Fog leaves a disinfectant tank through a 60 mm hole in its 10 mm PVC cover and rises in a PVC pipe, 75 mm outside with a 2.3 mm wall. We need the fitting that stands this pipe square on the cover, where a counterbore of 75.2 mm, 6 mm deep, surrounds the hole; a 3 mm plate with an 87 mm opening lies on the cover, and the next fitting on the pipe begins 91 mm above it. A push of 60 N on the mast's head, 585 mm higher, may arrive here in full. The joint stays wet, must not leak, and is never taken apart. Yearly need: 600.

The cover's counterbore is only 6 mm deep, too shallow to hold a tall pipe square. The foot turns it into a socket 44 mm deep, the usual depth for cementing 75 mm pipe.

It is PVC like its neighbours, so solvent cement seals and holds both joints. At 600 a year I turn it from thick tube and need no mould.

Below, a 75 mm spigot fills the counterbore, and a shoulder 86 mm across bears on the cover. That diameter still passes the plate's 87 mm opening. Above, the socket is 75.2 mm wide, which leaves 0.2 mm for cement and a wall of 5.4 mm. The pipe's end stands on a 4 mm floor with a 60 mm bore, the same as the cover's hole.

The push gives 60 × 0.585 = 35 N m. At the spigot, 75 mm outside and 60 mm inside, the section modulus is 24,500 mm³, so the stress is 1.4 MPa. Chamfers at spigot and socket lead the parts in.

The part in CadQuery (millimetres):

```python
"""Riser foot. Its spigot and shoulder are cemented to the tank's cover, and its deep socket holds the riser square."""

import cadquery as cq

MAST_D = 75
CEMENT_GAP = 0.2  # on the diameter of each solvent-cemented socket
COVER_SOCKET = 6
OUTLET_D = 60
FOOT_D, FOOT_FLOOR, FOOT_SOCKET = 86, 4, 44  # the riser's socket, to ISO 727


def spun(*points):
    """A body of revolution about z, from (radius, height) corners."""
    return cq.Workplane("XZ").polyline(points).close().revolve(360, (0, 0), (0, 1))


outer, spigot, socket, top = FOOT_D / 2, MAST_D / 2, (MAST_D + CEMENT_GAP) / 2, FOOT_FLOOR + FOOT_SOCKET
foot = spun((OUTLET_D / 2, -COVER_SOCKET), (spigot - 0.5, -COVER_SOCKET), (spigot, 0.5 - COVER_SOCKET), (spigot, 0), (outer, 0), (outer, top - 1),
            (outer - 1, top), (socket + 1, top), (socket, top - 1), (socket, FOOT_FLOOR), (OUTLET_D / 2, FOOT_FLOOR))

result = foot
```
